An ultrasonic head turns disinfectant into mist inside this vessel, on the upper deck of a mobile robot. The head is 100 mm across and 30 mm high, with three screws on an 86 mm circle: one on the side away from the blower, the others 115 degrees to either side of it. Its discs, 27 mm above its base, want 33 mm of liquid over them, and the fountains need 75 mm of free height above the surface.

Take the head's axis as the datum. A blower, 60 mm square, sits on a separate lid 100 mm to one side. The lid seals on a rim 159 mm above the deck, and the underside of a splash baffle hangs 10 mm below that rim. A return pipe of 21 mm bore hangs 118 mm to the same side, through a 29 mm hole in the deck. The deck has 3.4 mm holes 22 mm either side and 48 mm front and back. The pump feeds 0.6 L/min; once it stops, the vessel must empty itself. Chlorine and peroxide. 2,000 a year.

The vessel is a pear in plan: a round well of 70 mm radius for the head, and a lobe of 43 mm radius under the blower and over the return pipe. I mould it in PP, which both disinfectants leave alone, with 2.5 mm walls and 1 degree of draft, so it draws off its core without slides.

A tube standing 60 mm above the floor works as the weir: 27 mm to the discs plus 33 mm over them. Its bore narrows from 12.4 mm at the foot to 11.2 mm at the lip, and at full pump flow the liquid rises only about 3 mm over that. Beside it a 2 mm hole passes roughly 0.12 L/min, well below the pump's feed, and drains the vessel afterwards. Both open into one spigot underneath, which takes the return pipe. The surface then lies 78 mm below the baffle, and still just over 75 mm at full pump flow.

Four bosses lift the floor 8 mm off the deck. All the screw holes in the floor and rim are blind, so no screw makes a leak. The rim has a 14 mm flange for the lid's gasket.

The model, in CadQuery:

```python
"""Mist chamber.

x and y count from the head's axis: the blower lies toward -x, and the front is -y. An azimuth runs from the front toward +x.
z counts from the ground under the robot; the top of the deck that carries the chamber is at z = 523.
"""

import math
import cadquery as cq

DRAFT = 1
CROWN_Y = 43
DECK_Z = 325
DECK_T = 3
DECK_TOP = DECK_Z + DECK_T
POST_L = 192
UPPER_DECK_Z = DECK_TOP + POST_L
UPPER_DECK_TOP = UPPER_DECK_Z + DECK_T
OVERFLOW = (-118, CROWN_Y)  # counted from the robot's axis, 43 mm in front of the head's; only its x is used here
OVERFLOW_D = 25
OVERFLOW_WALL = 2
WEIR_D, WEIR_BORE, WEIR_SHIFT, WEEP_D, WEEP_SHIFT = 16, 12.4, -2.2, 2, 7.3  # the weep hole passes 0.12 L/min, and empties the chamber into the return pipe when the pump stops
CHAMBER_R, LOBE_X, CHAMBER_LOBE_R, CHAMBER_WALL, CHAMBER_Z, CHAMBER_TOP, CHAMBER_FLANGE = 70, -100, 43, 2.5, UPPER_DECK_TOP + 8, 682, 14
CHAMBER_LEGS = [(x, y) for x in (-22, 22) for y in (-48, 48)]
LID_SCREWS = [(79, 0), (28, 74), (28, -74), (-62, 65), (-62, -65), (-144, 28), (-144, -28)]
LIQUID_DEPTH = 60
ATOMISER_SCREW_R = 43
PILOT = {2.2: 1.7, 2.9: 2.3, 4.2: 3.3}  # for thread-forming screws


def tan(degrees):
    return math.tan(math.radians(degrees))


def around(azimuth, radius, y=0):
    """The place at an azimuth and a radius from an upright axis that is set back by y."""
    return radius * math.sin(math.radians(azimuth)), y - radius * math.cos(math.radians(azimuth))


def spun(*corners):
    """An outline of (radius, z) revolved about z."""
    return cq.Workplane("XZ").polyline(corners).close().revolve(360, (0, 0, 0), (0, 1, 0))


def peg(d, z0, z1, draft=0):
    """A round from z0, where it is d across, to z1, narrowing by the draft."""
    return spun((0, z0), (d / 2, z0), (d / 2 - abs(z1 - z0) * tan(draft), z1), (0, z1))


def boss(d, pilot, height, depth, root=1):
    """A drafted screw boss that stands on z = 0 and is rooted below it, with its blind pilot hole."""
    top, taper = d / 2, depth / 2 * tan(0.6)
    return spun((0, -root), (top + (height + root) * tan(DRAFT), -root), (top, height), (pilot / 2 + taper, height), (pilot / 2 - taper, height - depth), (0, height - depth))


def placed(body, *points):
    """Copies of a body, moved to points (x, y)."""
    return cq.Workplane("XY").pushPoints(points).eachpoint(lambda loc: body.val().moved(loc), True)


def pear(grow, z):
    """The chamber's outline at its rim, seen from above the downward plane at z: a round well for the atomiser, and a lobe for blower and overflow."""
    big, small = CHAMBER_R + grow, CHAMBER_LOBE_R + grow
    sine = (CHAMBER_R - CHAMBER_LOBE_R) / -LOBE_X
    a, b = [(x - r * sine, r * math.sqrt(1 - sine ** 2)) for x, r in ((0, big), (LOBE_X, small))]
    return (
        cq.Workplane(cq.Plane((0, 0, z), (1, 0, 0), (0, 0, -1)))
        .moveTo(a[0], -a[1])
        .threePointArc((big, 0), a)
        .lineTo(*b)
        .threePointArc((LOBE_X - small, 0), (b[0], -b[1]))
        .close()
    )


def pear_prism(grow, z0, z1, draft=DRAFT):
    """That outline, grown, at z0, and narrowing by the draft down to z1."""
    return pear(grow, z0).extrude(z0 - z1, taper=draft)


CHAMBER_FLOOR = CHAMBER_Z + CHAMBER_WALL
WEIR, WEIR_AT, WEEP_AT = CHAMBER_FLOOR + LIQUID_DEPTH, (OVERFLOW[0] + WEIR_SHIFT, 0), (OVERFLOW[0] + WEEP_SHIFT, 0)
ATOMISER_SCREWS = [around(a, ATOMISER_SCREW_R) for a in (90, 205, 335)]

spigot, under = OVERFLOW_D - 2 * OVERFLOW_WALL, CHAMBER_TOP - CHAMBER_WALL
leg = boss(6.4, PILOT[2.9], CHAMBER_Z - UPPER_DECK_TOP, 8).rotate((0, 0, 0), (1, 0, 0), 180).translate((0, 0, CHAMBER_Z))
outlet = spun((0, CHAMBER_Z - 14), (spigot / 2 - 0.3, CHAMBER_Z - 14), (spigot / 2 + 0.03, CHAMBER_Z + 1), (0, CHAMBER_Z + 1))

chamber = (
    pear_prism(0, CHAMBER_TOP, CHAMBER_Z)
    .faces("<Z").edges().fillet(4)
    .union(pear_prism(CHAMBER_FLANGE, CHAMBER_TOP, under))
    .union(placed(peg(6.4, under + 1, under - 7, DRAFT), *LID_SCREWS))
    .union(placed(peg(6.4, CHAMBER_Z + 1, CHAMBER_Z - 6.5, DRAFT), *ATOMISER_SCREWS))
    .union(placed(leg, *CHAMBER_LEGS))
    .cut(placed(peg(PILOT[2.9] - 0.08, CHAMBER_Z - 1, CHAMBER_Z + 0.5), *CHAMBER_LEGS))
    .cut(pear_prism(-CHAMBER_WALL, CHAMBER_TOP, CHAMBER_FLOOR))
    .union(placed(outlet, (OVERFLOW[0], 0)))
    .cut(placed(peg(spigot - 3.2, CHAMBER_Z - 15, CHAMBER_Z, 0.55), (OVERFLOW[0], 0)))
    .union(placed(peg(WEIR_D, CHAMBER_FLOOR - 1, WEIR, 0.6), WEIR_AT))
    .cut(placed(peg(WEIR_BORE, CHAMBER_Z - 1, WEIR + 1, 0.55), WEIR_AT))
    .cut(placed(peg(WEEP_D, CHAMBER_Z - 1, CHAMBER_FLOOR + 1), WEEP_AT))
    .cut(placed(peg(PILOT[2.9], CHAMBER_TOP + 1, CHAMBER_TOP - 8), *LID_SCREWS))
    .cut(placed(peg(PILOT[2.9], CHAMBER_FLOOR + 1, CHAMBER_FLOOR - 7.2), *ATOMISER_SCREWS))
)

result = chamber
```
